- The fixed outer gear of a gearhead's first stage. It also ties the motor's adapter to the gear housing.
- Datum: its front face, z rearward.
- Housing: 54 mm bore to z 7.8, with four radial holes for countersunk M4 x 8 screws at z 2.8, at 0°, 90°, 180° and 270°.
- Adapter: 58 mm bore from z 7.9. A 1 mm plate between it and this part starts at z 12.8. Both have 3.4 mm holes at 45° on a 48 mm circle, and a 3.2 mm hole for a dowel at the bottom of that circle.
- Carrier: 34 mm, turning to z 4.9.
- Three planets: module 0.5, 18 teeth, 20°, on a 13.5 mm radius, z 5.5 to 12.5. The sun has 36 teeth; the ratio is 3.
- Load: 7.3 N m from the planets and 3.7 N m from the motor's body, which weighs 1.3 kg.
- Grease must not leave, nor splashes enter, at the seam at z 7.8.
- 3,000 a year.

Ratio 3 with a 36-tooth sun gives 72 teeth, with roots at 37.25 mm. The front is opened to 38 mm for 5 mm. That clears the carrier and lets the broach run out.

The outside has two seats, 53.97 mm for the housing and 57.97 mm for the adapter. The step between them stops against the housing's end. Each seat has an O-ring groove that squeezes a 1 mm cord to 0.8 mm, one on either side of the seam.

The M4 threads go right through the 8 mm front wall, and the screws engage by 5.3 mm. They go in with thread lock, which also seals them, as their holes open into the gear room ahead of both O-rings. At 11 N m each carries about 100 N. Four M3 threads in the rear face hold the adapter, and a hole for a pressed 3 mm dowel clocks it.

I turn it from quenched and tempered 42CrMo4 tube, with both seats in one chucking so that housing and adapter line up. It is then broached, tapped and nitrocarburised, which hardens the teeth with little distortion.

CAD program (FreeCAD, mm):

```python
"""Input ring. An O-ring on each of its seats shuts the gear room off from the seam between housing and adapter."""

import FreeCAD as App
import Part
from FreeCAD import Vector
from math import acos, cos, degrees, pi, radians, sin, tan

PITCH = {2: 0.4, 2.5: 0.45, 3: 0.5, 4: 0.7, 5: 0.8, 6: 1, 8: 1, 10: 0.75}  # M8 and M10 are fine threads
DRILL_POINT = 140
EDGE, LEAD = 0.3, 0.5  # broken edges and lead-in chamfers
BAND = 11
B6203 = (17, 40, 12, 24.4)
B6903 = (17, 30, 7, 21.2)
FRONT_BEARING_AT = -0.8
BEARING_GAP = 2
RIDGE_AT = FRONT_BEARING_AT + B6203[2]
REAR_BEARING_AT = RIDGE_AT + BEARING_GAP
FLANGE_END_AT = REAR_BEARING_AT + B6903[2]
PRESSURE_ANGLE = 20
RING_TEETH = 72
RING_ADDENDUM = 0.8
OUT_FACE = 10
IN_MODULE = 0.5
IN_FACE = 7
IN_THIN = 0.012
OUT_COLLAR = (13, 0.6)
IN_COLLAR = (6, 0.5)
END_PLAY = 0.1
OUT_CARRIER_T = 6.2
IN_CARRIER_T = 5
SHOULDER_L = 0.4
DISC_T = 0.5
OUT_CARRIER_AT = FLANGE_END_AT + SHOULDER_L
OUT_COLLAR_AT = OUT_CARRIER_AT + OUT_CARRIER_T
OUT_PLANET_AT = OUT_COLLAR_AT + OUT_COLLAR[1] + END_PLAY
DISC_AT = OUT_PLANET_AT + OUT_FACE + 2 * END_PLAY
RING_AT = DISC_AT + DISC_T
IN_CARRIER_AT = RING_AT - END_PLAY
IN_COLLAR_AT = IN_CARRIER_AT + IN_CARRIER_T
IN_PLANET_AT = IN_COLLAR_AT + IN_COLLAR[1] + END_PLAY
PLATE_AT = IN_PLANET_AT + IN_FACE + 3 * END_PLAY
HOUSING_L = 35
LOCK_AT = 41
LOCK_THREAD = 4
HOUSING_END_AT = BAND + HOUSING_L
SEAT_D, RING_RIM_D, RING_MOUTH_D = 54, 58, 38
LOCK_DEPTHS = (9.8, 11)
INNER_DEPTH = 7.3
INNER_PCD = 48
INNER_THREAD = 3
DOWEL_D = 3
RING_DOWEL_SUNK = 5
RING_DOWEL_DRILLED = (2.8, 5.6)
RING_DOWEL = (0, -INNER_PCD / 2)
SEAT_GROOVE_D = 52.4
SEAT_GROOVE_AT = 43.7
RIM_GROOVE_AT = 47.5
SPIGOT_PLAY = 0.03
GROOVE_D = 56.4
GROOVE_W = 1.4


def polar(r, angle):
    return r * cos(radians(angle)), r * sin(radians(angle))


def square_of(pcd):
    return [polar(pcd / 2, 45 + 90 * k) for k in range(4)]


def half_section(*corners):
    """The sketch of a turned piece: corners (diameter, z), with a third value where a corner is chamfered."""
    points = [Vector(c[0] / 2, 0, c[1]) for c in corners]
    outline = []
    for k, corner in enumerate(corners):
        before, here, after = points[k - 1], points[k], points[(k + 1) % len(points)]
        outline += [here + (p - here).normalize() * corner[2] for p in (before, after)] if len(corner) > 2 else [here]
    return Part.Face(Part.makePolygon(outline + [outline[0]]))


def turned(section):
    return section.revolve(Vector(0, 0, 0), Vector(0, 0, 1), 360)


def drill_depth(thread, depth):
    return round(depth + 2 * PITCH[thread], 1)


def tap_drill(thread):
    return round(thread - PITCH[thread], 2)


def tapped(thread, depth, drilled=None):
    """What tap and tap drill take out, from z = 0 down."""
    core, drilled = tap_drill(thread), drilled or drill_depth(thread, depth)
    point = core / 2 / tan(radians(DRILL_POINT / 2))
    return turned(half_section(
        (0, 1), (thread, 1), (thread, -depth), (core, -depth), (core, -drilled), (0, -drilled - point)))


def facing(origin, way):
    return App.Placement(Vector(*origin), App.Rotation(Vector(0, 0, 1), Vector(*way)))


def half_tooth(module, teeth, thin, r):
    """Half the angle of an involute tooth at radius r, in degrees."""
    pitch_r, angle = module * teeth / 2, radians(PRESSURE_ANGLE)
    roll = acos(min(pitch_r * cos(angle) / r, 1))
    return degrees((pi * module / 2 - thin) / (2 * pitch_r) + tan(angle) - angle - tan(roll) + roll)


def flank_radii(root, tip, count=5):
    return [root + (tip - root) * (k / (count - 1)) ** 1.5 for k in range(count)]


def gear_outline(module, teeth, thin, root, tip, turn=0):
    """Involute teeth between the root and tip radii, the first one on X."""
    flank = [(r, half_tooth(module, teeth, thin, r)) for r in flank_radii(root, tip)]
    step, foot, head, edges = 360 / teeth, flank[0][1], flank[-1][1], []

    def flank_edge(middle, side):
        curve = Part.BSplineCurve()
        curve.interpolate([Vector(*polar(r, middle + side * a), 0) for r, a in flank])
        return curve.toShape()

    def arc(r, *angles):
        return Part.Arc(*(Vector(*polar(r, a), 0) for a in angles)).toShape()

    for middle in (turn + k * step for k in range(teeth)):
        edges.append(flank_edge(middle, -1))
        edges.append(arc(tip, middle - head, middle, middle + head))
        edges.append(flank_edge(middle, 1))
        edges.append(arc(root, middle + foot, middle + step / 2, middle + step - foot))
    return Part.Face(Part.Wire(edges))


def ring_gaps(module, thin):
    """The broach of a ring gear, as the arguments of gear_outline."""
    return module, RING_TEETH, -thin, module * (RING_TEETH / 2 - RING_ADDENDUM), module * (RING_TEETH / 2 + 1.25), 180 / RING_TEETH


IN_RING = ring_gaps(IN_MODULE, IN_THIN)


def seal_groove(d, root, z):
    """Corners of an O-ring's groove in a seat of diameter d, from z."""
    return [(d, z), (root, z), (root, z + GROOVE_W), (d, z + GROOVE_W)]


def pin_hole(d, depth):
    """What reamer and chamfer take out, from z = 0 down."""
    return turned(half_section((0, 0), (d + 2 * EDGE, 0), (d, -EDGE), (d, -depth), (0, -depth)))


length, shoulder, mouth = PLATE_AT - RING_AT, HOUSING_END_AT - RING_AT, IN_CARRIER_T
seat, rim, bore = SEAT_D - SPIGOT_PLAY, RING_RIM_D - SPIGOT_PLAY, 2 * IN_RING[3]
ring = turned(half_section(
    (RING_MOUTH_D, 0, LEAD), (seat, 0, LEAD), *seal_groove(seat, SEAT_GROOVE_D, SEAT_GROOVE_AT - RING_AT), (seat, shoulder),
    (rim, shoulder), *seal_groove(rim, GROOVE_D, RIM_GROOVE_AT - RING_AT), (rim, length, LEAD), (bore - 1, length), (bore - 1, mouth),
    (RING_MOUTH_D, mouth)))
ring = ring.cut(gear_outline(*IN_RING).extrude(Vector(0, 0, length)))
for a in range(0, 360, 90):
    place = facing((*polar(SEAT_D / 2, a), LOCK_AT - RING_AT), (*polar(1, a), 0))
    ring = ring.cut(tapped(LOCK_THREAD, *LOCK_DEPTHS).transformed(place.toMatrix()))
for p in square_of(INNER_PCD):
    ring = ring.cut(tapped(INNER_THREAD, INNER_DEPTH).translated(Vector(*p, length)))
dowel_at = Vector(*RING_DOWEL, length)
ring = ring.cut(pin_hole(DOWEL_D, RING_DOWEL_SUNK).translated(dowel_at))
ring = ring.cut(Part.makeCylinder(RING_DOWEL_DRILLED[0] / 2, RING_DOWEL_DRILLED[1], dowel_at, Vector(0, 0, -1)))

result = ring
Part.show(result)
```
